This is the removable outer support of a robot's shoulder pivot, and its datum is the pivot axis where it crosses the vertical joint face to the shoulder. It takes a hollow hub (Ø120 journal, Ø145 flange seated 9.4 mm out, eight M5 on Ø134), which must centre itself in the arm's bearing; joins the shoulder with four M8, 10 and 90 mm behind and 154 and 175 mm below, and two Ø10 pins 165 mm below, 10 ahead and 110 behind; passes a cable harness from a 44 × 34 mm window between those screws up to the hub, held by a bracket on two M4 (18.5 mm behind and 83 below, 44 behind and 73 below), with an earth lug on an M4 80 behind and 92 below; and meets a cover and its gasket 30.4 mm out, on nine M4. On its inner face a stop block sits on two Ø16 dowels and two M8 at 107 mm radius, 30° and 17° each side of a line leaning 22° back from straight down, and brings 33 kN in a crash; 400 a year, sprayed with coolant.

The cheek is a support and a cable duct at once, so I make it a shallow box, open outward under its cover. A356, sand cast round a core, gives that shape without a costly die; only seats, holes and the joint faces are machined.

Walls are 8 mm, the lower one 9 mm. The cast floor is 11.4 mm thick and is faced down to 9.4 mm under the hub's flange, the M8 heads and the cable bracket. The bore is 122 mm for a 120 mm journal: with 1 mm of room all round, the hub finds its centre in the bearing and is screwed fast where it lies.

The stop's blow goes through its dowels, not its screws. Each dowel gets a cast boss, Ø32 and 20 mm deep. I size each for 50 kN, which is 50,000 / (16 × 17.5) = 179 N/mm² in the hole. Untreated A356 would crush at that, so the casting must be hardened to T6: it then yields at 165 N/mm² or more, and bears about 1.5 times that, some 250 N/mm², round a pin. Both must share the load, so both holes are round, H7, and held to a position of 0.02 mm.

The part in CadQuery (millimetres):

```python
"""Far cheek.

The origin is on the floor, on the robot's upright axis J1: x ahead, y out toward this cheek, z up.
J2 is the shoulder pivot. The brief's datum lies at x = 50, y = 112.6, z = 487.
"""

import math
import cadquery as cq

J2_X, J2_Z = 50, 487  # shoulder axis, ahead of J1 and above the floor
DRAFT = 0.015  # mm a mm on cast walls
SEAM = 0.6  # gap between links that turn on each other
SEATED = 0.85
SPOT = 2  # cast floors stand so much above the seats that are faced in them
DRUM_R = 129
DRUM_TOP = 232
HUB_R, HUB_Y = 88, 112  # barrel on J2: radius, half length
CHEEK_TILT, KNEE_Z = 22, 362
CHEEK_BEVEL_Y = 149
CHEEK_Y = 173
CHEEK_FLAT_R = 52
SHOULDER_ROWS = [(DRUM_TOP + SEAM, 0.02, 0), (265, 0.29, 0), (298, 0.59, -2), (330, 0.85, -3), (KNEE_Z, 1, 0)]  # height, share of the cheeks' section, shift in x
STOP2_R = 107
STOP2_SCREWS, STOP2_DOWELS, STOP2_DOWEL_D = 17, 30, 16  # degrees from its middle to screws and dowels
STOP2_BOSS_D, STOP2_BOSS_H = 32, 20  # round each dowel in the cheek
SHOULDER_WALL = 8
LEDGE_Z, CHEEK_FLOOR_Y, CHEEK_SEAM_Y, CHEEK_BORE = 290, 122, 143, 122  # the far cheek is bolted on
HUB2_FLANGE = 145
BRACKET_W = 42
BRACKET_T = 1.5
BRACKET_FOOT = 18
CHEEK_BRACKET_AT = 95
THREAD = {3: 0.5, 4: 0.7, 5: 0.8, 6: 1, 8: 1.25}
CLEAR = {3: 3.4, 4: 4.5, 5: 5.5, 6: 6.6, 8: 9}
SINK = {3: 6, 4: 8, 5: 10, 6: 11, 8: 15}
POINT = math.tan(math.radians(20))  # a 140 degree drill


def rounded(plane, corners):
    """A polygon of (x, y, radius) corners, drawn in the plane."""
    points = [cq.Vector(x, y) for x, y, _ in corners]
    outline = cq.Workplane(plane)
    for k, (_, _, r) in enumerate(corners):
        p = points[k]
        a = (points[k - 1] - p).normalized()
        b = (points[(k + 1) % len(points)] - p).normalized()
        half = a.getAngle(b) / 2
        run = r / math.tan(half)
        start, end = p + a * run, p + b * run
        middle = p + (a + b).normalized() * (r / math.sin(half) - r)
        outline = outline.lineTo(start.x, start.y) if k else outline.moveTo(start.x, start.y)
        outline = outline.threePointArc((middle.x, middle.y), (end.x, end.y))
    return outline.close()


def oblong(plane, x0, x1, y0, y1, r):
    return rounded(plane, [(x0, y0, r), (x1, y0, r), (x1, y1, r), (x0, y1, r)])


def polar(r, angle):
    return r * math.cos(math.radians(angle)), r * math.sin(math.radians(angle))


def ring(pcd, angles):
    return [polar(pcd / 2, a) for a in angles]


def grid(xs, ys):
    return [(x, y) for x in xs for y in ys]


def side(y, x=0, z=0):
    """The plane at y that looks away from the middle, its own y upward."""
    return cq.Plane((x, y, z), (-1, 0, 0), (0, 1, 0))


def rods(plane, points, d, depth):
    """Round bars that sink into the plane."""
    return cq.Workplane(plane).pushPoints(points).circle(d / 2).extrude(-depth)


def tapped(plane, points, m, grip, length):
    """Blind threaded holes for screws whose heads bear grip above the plane."""
    depth = round(length - grip + 2 * THREAD[m], 1)
    drilled = depth + 2 * THREAD[m]
    r, c = m / 2, round(m - THREAD[m], 2) / 2
    hole = (
        cq.Workplane("XZ")
        .polyline([(0, 0), (r, 0), (r, -depth), (c, -depth), (c, -drilled), (0, -drilled - c * POINT)])
        .close()
        .revolve(360, (0, 0, 0), (0, 1, 0))
        .val()
    )
    return cq.Workplane(plane).pushPoints(points).eachpoint(lambda loc: hole.moved(loc), True)


def face_within(outline, body):
    """The face that a flat outline cuts out of a body."""
    return cq.Face.makeFromWires(outline.val()).intersect(body).Faces()[0]


SLANT = math.radians(CHEEK_TILT)
CHEEK = cq.Plane((J2_X, 0, J2_Z), (math.cos(SLANT), 0, -math.sin(SLANT)), (math.sin(SLANT), 0, math.cos(SLANT)))
FAR_Y = HUB_Y + SEAM


def along_cheek(y):
    """The plane at y, centred on J2, that looks outward; its own y runs up the cheek."""
    return cq.Plane((J2_X, y, J2_Z), (-math.cos(SLANT), 0, math.sin(SLANT)), (0, 1, 0))


STOP2_BOLTS = ring(2 * STOP2_R, (270 - STOP2_SCREWS, 270 + STOP2_SCREWS))
STOP2_PINS = ring(2 * STOP2_R, (270 - STOP2_DOWELS, 270 + STOP2_DOWELS))
CHEEK_BOLTS = grid((-40, 40), (312, 333))
CHEEK_DOWELS, CHEEK_DOWEL_D, CHEEK_WINDOW = [(-60, 322), (60, 322)], 10, (-22, 22, 309, 343, 10)
HUB2_BOLTS = ring(134, [22.5 + 45 * k for k in range(8)])
CHEEK_COVER_BOLTS = [(-J2_X + x, J2_Z + z) for x, z in ring(160, (22, 82, 142, 202))] + [(-90, 372), (62, 421), (86, 350), (-22, 299), (22, 299)]
LOCK_T = 0.5
LUG_T = 0.8


def shoulder_section(z, share, shift, wall):
    """A level section: the round neck, blended by share into the slanting cheeks."""
    deep = HUB_R - wall
    rise = [(CHEEK_FLAT_R - 0.3 * wall, CHEEK_Y - wall, 17 - wall), (deep - 0.4, CHEEK_BEVEL_Y - 0.55 * wall, 24 - wall)]
    half = [*rise, (deep + 3, 0, 12), *((x, -y, r) for x, y, r in rise[::-1])]
    cheeks = [cq.Vector(x / math.cos(SLANT), y, r) for x, y, r in half + [(-x, y, r) for x, y, r in half[::-1]]][::-1]
    corners, grow = [], (1 - share) * (DRUM_R - wall)
    for a, b, c in zip(cheeks[-1:] + cheeks, cheeks, cheeks[1:] + cheeks[:1]):
        n, m = (cq.Vector(q.y - p.y, p.x - q.x).normalized() for p, q in ((a, b), (b, c)))
        out = (n + m) * (grow / (1 + n.dot(m)))
        corners.append((b.x * share + out.x, b.y * share + out.y, b.z * share + grow))
    x = shift + share * (J2_X - (J2_Z - KNEE_Z) * math.tan(SLANT))
    return rounded(cq.Plane((x, 0, z), (1, 0, 0), (0, 0, 1)), corners).val()


def shoulder_form(wall=0):
    """Neck and both cheeks as one body, before the gap is cut between them."""
    sections = [shoulder_section(*row, wall) for row in SHOULDER_ROWS]
    neck = cq.Solid.makeLoft(sections)
    cheeks = cq.Solid.extrudeLinear(cq.Face.makeFromWires(sections[-1]), CHEEK.zDir * 220)
    end = face_within(cq.Workplane(CHEEK).center(200, 0).rect(400, 600), cheeks)
    head = cq.Solid.revolve(end, 180, cq.Vector(J2_X, 0, J2_Z), cq.Vector(J2_X, -1, J2_Z))
    return (
        cq.Workplane(obj=neck)
        .union(cheeks)
        .cut(cq.Workplane(CHEEK).box(600, 600, 300, centered=(True, True, False)))
        .union(head)
    )


def far_cheek_skin():
    foot = LEDGE_Z + SEAM
    far_corner = (
        cq.Workplane("YZ")
        .polyline([(FAR_Y, foot), (CHEEK_SEAM_Y, foot + DRAFT * (CHEEK_SEAM_Y - FAR_Y)), (CHEEK_SEAM_Y, 620), (FAR_Y, 620)])
        .close()
        .extrude(200, both=True)
    )
    return shoulder_form().intersect(far_corner)


def far_cheek_room():
    floor = CHEEK_FLOOR_Y + SPOT
    room = shoulder_form(SHOULDER_WALL).intersect(
        cq.Workplane("XY", origin=(0, floor, LEDGE_Z + 10)).box(400, CHEEK_SEAM_Y - floor, 610 - LEDGE_Z, centered=(True, False, False))
    )
    rim = face_within(cq.Workplane(side(CHEEK_SEAM_Y - 2, 0, 450)).rect(800, 800), room.val())
    return (
        room.union(cq.Solid.extrudeLinear(rim, cq.Vector(0, 2, 0)))  # blunts the rim's inner edge
        .cut(rods(side(CHEEK_SEAM_Y), CHEEK_COVER_BOLTS, 12, 30))
        .cut(rods(along_cheek(FAR_Y + STOP2_BOSS_H), STOP2_PINS, STOP2_BOSS_D, STOP2_BOSS_H))
        .union(oblong(side(FAR_Y), *CHEEK_WINDOW).extrude(13))
    )


def inside_cuts():
    """The bore on J2 with its lead-in, and the dowel holes."""
    r, floor = CHEEK_BORE / 2, CHEEK_FLOOR_Y + SPOT
    bore = (
        cq.Workplane("XY", origin=(J2_X, 0, J2_Z))
        .polyline([(0, FAR_Y), (r + 0.5, FAR_Y), (r, FAR_Y + 0.5), (r, floor + 0.5), (0, floor + 0.5)])
        .close()
        .revolve(360, (0, 0, 0), (0, 1, 0))
    )
    return [
        bore,
        rods(side(floor), CHEEK_DOWELS, CHEEK_DOWEL_D, floor - FAR_Y),
        rods(along_cheek(FAR_Y + STOP2_BOSS_H), STOP2_PINS, STOP2_DOWEL_D, STOP2_BOSS_H),
    ]


def outside_cuts():
    """Seats, screw holes and threads that are machined from the cover's side."""
    floor, thick = CHEEK_FLOOR_Y + SPOT, CHEEK_FLOOR_Y - FAR_Y
    foot = -CHEEK_BRACKET_AT
    return [
        rods(along_cheek(floor), [(0, 0)], HUB2_FLANGE + 2, SPOT),
        rods(along_cheek(CHEEK_FLOOR_Y), HUB2_BOLTS, 5, thick),
        rods(side(floor), CHEEK_BOLTS, SINK[8], SPOT),
        rods(side(CHEEK_FLOOR_Y), CHEEK_BOLTS, CLEAR[8], thick),
        rods(along_cheek(floor), STOP2_BOLTS, SINK[8], SPOT),
        rods(along_cheek(CHEEK_FLOOR_Y), STOP2_BOLTS, CLEAR[8], thick),
        tapped(side(CHEEK_SEAM_Y), CHEEK_COVER_BOLTS, 4, 4 + SEATED, 12),
        tapped(along_cheek(floor), [(40, foot - 20)], 4, LOCK_T + LUG_T, 6),
        oblong(along_cheek(floor), -BRACKET_W / 2 - 4, BRACKET_W / 2 + 4, foot - 7, foot + BRACKET_FOOT + 5, 9).extrude(-SPOT),
        tapped(along_cheek(CHEEK_FLOOR_Y), grid((-14, 14), (foot + 11,)), 4, BRACKET_T, 6),
    ]


def make_far_cheek():
    cheek = far_cheek_skin().cut(far_cheek_room())
    for tool in inside_cuts() + outside_cuts():
        cheek = cheek.cut(tool, clean=False)
    return cheek


result = make_far_cheek()
```
